When an abrasive waterjet pierces plate, water and garnet fly back at the nozzle. A guard is wanted that the operator fits and removes by hand, without tools.

- It mounts on the carbide mixing tube, 7.14 mm in diameter, whose tip works 4 mm above the plate.
- The tube is free up to 55.5 mm above the plate, where its collet begins.
- It stays on for cuts leaning up to 25 degrees about the cutting point, and mustn't touch flat plate then.
- If it strikes a tipped-up offcut it must give way and spare the brittle tube.
- Wet garnet, all day.
- One per head, 200 heads a year.

A soft, tough skirt suits this better than a rigid cup: it grips the tube by itself, resists garnet and folds when struck. I mould it in polyurethane as one round piece that needs no clip.

The bore is 6.94 mm, 0.2 under the tube, and grips over 19 mm of length. That holds by friction and still pulls off by hand. The neck is 14 mm across, and the guard ends 54 mm above the plate, 1.5 mm below the collet.

The brim is 65 mm across and hangs 16 mm above the plate. Its edge would touch at arctan(16 / 32.5) = 26 degrees, so it clears at 25 by a little under 1 mm. A wider brim at this height would touch sooner.

From a radius of 15 mm outward the wall is only about 1.2 mm thick, so that the brim folds when it is struck. The underside is hollow and throws the spray back down.

The model, in CadQuery:

```python
"""Splash guard. Soft polyurethane, for piercing and cuts that lean up to 25 degrees; it is pulled off for steeper bevels.
Its thin brim folds if it meets the work, and spares the mixing tube.
Its origin is on the tube's axis, level with the brim's lower edge, 16 mm above the plate; Z runs up the tube."""

import cadquery as cq

MIXER_D = 7.14
GUARD_D = 65
GUARD_H = 38
GUARD_SKIRT = 2
GUARD_NECK_D = 14
GUARD_BRIM, GUARD_COVE = [(30, 8), (24.5, 11)], [(15, 14), (9.5, 18), (7.5, 24)]  # radius and height along its two arcs
GUARD_WALL, GUARD_BORE, GUARD_GRIP, GUARD_HOLLOW = 1.2, MIXER_D - 0.2, 19, [(12, 13.7), (24, 9.9), (29, 7.3)]

r, inside, grip = GUARD_D / 2, GUARD_D / 2 - GUARD_WALL, GUARD_BORE / 2
guard = (
    cq.Workplane("XZ")
    .moveTo(inside, GUARD_SKIRT)
    .lineTo(inside, 0)
    .lineTo(r, 0)
    .lineTo(r, GUARD_SKIRT)
    .threePointArc(*GUARD_BRIM)
    .lineTo(*GUARD_COVE[0])
    .threePointArc(*GUARD_COVE[1:])
    .lineTo(GUARD_NECK_D / 2, GUARD_H)
    .lineTo(grip, GUARD_H)
    .lineTo(grip, GUARD_H - GUARD_GRIP)
    .lineTo(*GUARD_HOLLOW[0])
    .lineTo(*GUARD_HOLLOW[1])
    .threePointArc(GUARD_HOLLOW[2], (inside, GUARD_SKIRT))
    .close()
    .revolve(360, (0, 0, 0), (0, 1, 0))
)

result = guard
```
